This 1,000 mm long member carries the guide of a fast linear trolley and rests on a machine's cross members, indoors; 1,000 are needed a year. Measured from the centre of its section, it takes M8 T-nuts for the guide in two 10 mm slots at ±22.5 mm on top, the cross members in two such slots below, and at each end a head with four M8 x 40 screws at ±22.5 mm both ways, of which 28 mm reach into the member. Two 10 mm sleeves locate each head; they reach 5 mm into the ends of the lower side slots, at ±38.5 mm across and 22.5 mm below the centre. The lower slot on the -y side also takes two M6 T-nuts for a reference switch. A belt 30 mm wide runs through it lengthwise, from 5.8 to 10.4 mm above the centre, and the trolley loads it with 2,000 N downward or 3,500 N sideways anywhere along its travel.

Slots on all sides and a free passage for the belt make this a constant section, so it is extruded in 6063-T6, sawn, drilled and anodised. It is 90 x 90 mm with two slots a side, 10.2 mm wide between 6 mm lips. The outer walls are 2.6 mm, or 2.2 outside the corner voids, and the slot walls 2.2, which keeps it light.

Four 21 mm bosses hold 10.2 mm cores at ±22.5 mm. The upper two start 12 mm above the centre, and the belt's edges clear them by nearly 4 mm.

An M8 screw finds no thread in a 10.2 mm core. It passes through, into a cross-tapped barrel. For the barrels, four 17 mm holes are drilled from one side, 18 mm from the ends. At 75 mm deep each crosses both cores of its level, and stops 2.5 mm short of the far slot's floor. That takes a flat-bottomed drill: the point of a common one is 5 mm long, and would break through into the slot.

The part in CadQuery (millimetres):

```python
"""Beam."""

from math import radians, sqrt, tan
import cadquery as cq

GRID = 45
CELL = GRID / 2
PROFILE_R, PROFILE_WALL = 3, 2.6
SLOT_W, SLOT_LIP, SLOT_DEPTH, SLOT_ROOM, SLOT_FLOOR = 10.2, 6, 12.5, 20, 12
SLOT_STEP, SLOT_WALL = 1, 2.2
CORE_D, CORE_BOSS_D, CORNER_VOID = 10.2, 21, 8
BEAM_L = 1000
BOLT_HOLE_D, BOLT_HOLE_DEPTH, BOLT_X = 17, 75, 18  # blind holes of the end connectors, from the far side through two cores
SIDES = (-1, 1)


def symmetric(half):
    """The points of a half outline and of its mirror image about the upright axis."""
    return [*half, *[(-u, v) for u, v in reversed(half)]]


def slot_shape():
    """A 10 slot above a core at the origin."""
    mouth, room, floor = SLOT_W / 2, SLOT_ROOM / 2, CELL - SLOT_DEPTH
    points = symmetric([(SLOT_FLOOR / 2, floor), (room, floor + room - SLOT_FLOOR / 2), (room, CELL - SLOT_LIP), (mouth, CELL - SLOT_LIP),
                        (mouth, CELL - SLOT_STEP), (mouth + SLOT_STEP, CELL - SLOT_STEP), (mouth + SLOT_STEP, CELL + 1)])
    return cq.Workplane("YZ").polyline(points).close().extrude(BEAM_L).edges("|X").fillet(0.4)


def cavity_shape():
    """The cross-shaped cavity between the slot walls and the core bosses."""
    room, floor = SLOT_ROOM / 2 + SLOT_WALL, CELL - SLOT_DEPTH - SLOT_WALL
    flat = SLOT_FLOOR / 2 + SLOT_WALL * tan(radians(22.5))
    reach, side = GRID - PROFILE_WALL, CELL - room
    shoulder = CELL + floor + room - flat
    # where the sloping slot wall meets the core boss, from the middle of the core
    boss_r, rise = CORE_BOSS_D / 2, floor - flat
    across = (sqrt(2 * boss_r**2 - rise**2) - rise) / 2
    near, far = CELL - across, CELL + across + rise
    middle = CELL - boss_r / sqrt(2)

    corner = [(reach, side), (shoulder, side), (far, near), (middle, middle), (near, far), (side, shoulder), (side, reach)]
    cavity = cq.Workplane("YZ").moveTo(reach, -side)
    for _ in range(4):
        for point in corner[:3]:
            cavity = cavity.lineTo(*point)
        cavity = cavity.threePointArc(corner[3], corner[4])
        for point in corner[5:]:
            cavity = cavity.lineTo(*point)
        corner = [(-v, u) for u, v in corner]  # a quarter turn on
    return cavity.close().extrude(BEAM_L).edges("|X").fillet(1)


WIDTH = 2 * GRID
VOID_PITCH = WIDTH - (CORNER_VOID + 2 * SLOT_WALL)
BOLT_PLACES = [(x, level * CELL) for x in (BOLT_X, BEAM_L - BOLT_X) for level in SIDES]

beam = cq.Workplane("YZ").rect(WIDTH, WIDTH).extrude(BEAM_L).edges("|X").fillet(PROFILE_R)
beam = beam.cut(cavity_shape())

slot = slot_shape()
for turn in (0, 90, 180, 270):
    for side in SIDES:
        beam = beam.cut(slot.translate((0, side * CELL, CELL)).rotate((0, 0, 0), (1, 0, 0), turn))

corner_voids = (
    cq.Workplane("YZ")
    .rarray(VOID_PITCH, VOID_PITCH, 2, 2)
    .rect(CORNER_VOID, CORNER_VOID)
    .extrude(BEAM_L)
    .edges("|X")
    .fillet(1.5)
)
cores = cq.Workplane("YZ").rarray(GRID, GRID, 2, 2).circle(CORE_D / 2).extrude(BEAM_L)
bolt_holes = (
    cq.Workplane("XZ", origin=(0, GRID, 0))
    .pushPoints(BOLT_PLACES)
    .circle(BOLT_HOLE_D / 2)
    .extrude(BOLT_HOLE_DEPTH)
)

result = beam.cut(corner_voids).cut(cores).cut(bolt_holes)
```
